In a safety relay, a 24 V armature rocks a few millimetres from mains contacts. This part is the wall and roof round the armature. x runs from the coil end, y up from the board.

- It stands on the base's floor at y 7, against a barrier wall whose face is at x 20.85.
- Two bearing posts, 3 mm wide at the foot, rise to y 14.5 at x 15.7 in the line of its side walls.
- The base offers a slot 0.83 x 4.98 mm at x 20.4, down to y 5.7.
- It stays open toward the coil, at x 9.2. The upper yoke comes in at y 20.75 to 21.96. It is 7 mm wide up to x 10.1 and 6 mm from x 10.6, with barbs 6.4 mm across at x 12.9. An arm 3 mm wide swings through the top as far as x 19.
- Between its side walls stand the bobbin's flange and the armature, each 8.4 mm wide. Below the roof the armature swings as far as x 19.6.
- The arm pushes a card that slides above the roof. The card's cheek, 5 mm wide, hangs down to y 21.2 and travels as far as x 19.7.
- The cover is 10.88 mm wide inside at y 7.1, with 0.5 degrees of draft. It presses down at y 21.9, x 13 to 15, 3.6 to 4.5 mm either side of the middle.
- 1,000,000 a year.

A moulding in PBT-GF30 V0 insulates and takes the heat. It is three walls and a part roof, all 0.85 mm thick, open below and toward the coil so that it leaves the mould in one pull.

At its foot it is 10.68 mm wide, 0.1 mm clear of the cover on each side, and it tapers with the cover's draft. The end wall lies against the barrier, so up to y 18 two walls part the armature from the contacts.

Notches in the side walls fit over the bearing posts with 0.05 mm a side and rest on their tops.

The roof is slotted 6.6 mm wide for the yoke, the arm and the card's cheek, and 8.68 mm wide over the first 2.6 mm, where the yoke is broader. The slot ends at x 19.8, just beyond the cheek's travel. The strips left on either side take the cover's pressure.

The end wall runs on below as a tongue 5 mm wide. A rounded crush rib at each edge bites 0.2 mm into the base's slot and holds the housing until the cover is on.

The part in CadQuery (millimetres):

```python
"""Drive housing."""

import cadquery as cq

draft = 0.5
wall = 0.85  # of the glass-filled mouldings
barb = 0.2
barb_l = 0.6
play = 0.05
width = 13.3
floor_y = 7
drive_x = (9.2, 20.8)
post_w = 3
post_top = 14.5
post_r = 0.4
housing_top, housing_half, housing_step = 21.9, 5.34, (2.6, 0.5)
tenon_half, tenon_y = 2.5, 5.7  # the housing's end wall reaches into the base
pivot_x = 15.7
pole_half = 3


def level(y):
    """A plane parallel to the circuit board, facing up."""
    return cq.Workplane(cq.Plane((0, y, 0), (1, 0, 0), (0, 1, 0)))


def span(y, xs, half):
    """A rectangle between two x, reaching half to each side, on the level y."""
    x0, x1 = xs
    return level(y).moveTo((x0 + x1) / 2, 0).rect(x1 - x0, 2 * half)


def post_outline(w):
    return (
        cq.Sketch()
        .trapezoid(w, post_top - floor_y + 1, 90 - draft)
        .vertices(">Y")
        .fillet(post_r)
    )


def make_housing():
    (left, right), (run, fall) = drive_x, housing_step
    housing = span(floor_y, drive_x, housing_half).extrude(housing_top - floor_y, taper=draft)
    housing = housing.cut(
        span(floor_y, (left - 1, right - wall), housing_half - wall)
        .extrude(housing_top - wall - floor_y, taper=draft)
    )

    # the roof is slotted for the upper yoke, the arm and the card's cheek
    housing = housing.cut(
        span(housing_top, (left, right - wall - 3 * play), pole_half + 0.3).extrude(-wall)
    )
    housing = housing.cut(
        span(housing_top, (left, left + run), housing_half - wall - 3 * play).extrude(-wall)
    )

    tenon_l = tenon_y + play - floor_y
    rib_z = tenon_half + barb - barb_l / 2
    tenon = span(floor_y, (right - wall, right), tenon_half).extrude(tenon_l)
    ribs = (  # crush ribs
        level(floor_y)
        .pushPoints([(right - wall / 2, -rib_z), (right - wall / 2, rib_z)])
        .circle(barb_l / 2)
        .extrude(tenon_l)
    )
    housing = housing.union(tenon.union(ribs))

    # the notches rest on the bearing posts
    notches = (
        cq.Workplane("XY", origin=(pivot_x, (floor_y - 1 + post_top) / 2, 0))
        .placeSketch(post_outline(post_w + 2 * play))
        .extrude(width, both=True)
    )
    step = (
        cq.Workplane("XY")
        .polyline([(left, housing_top - fall), (left + run / 2, housing_top - fall),
                   (left + run, housing_top), (left, housing_top)])
        .close()
        .extrude(width, both=True)
    )
    return housing.cut(notches).cut(step)


result = make_housing()
```
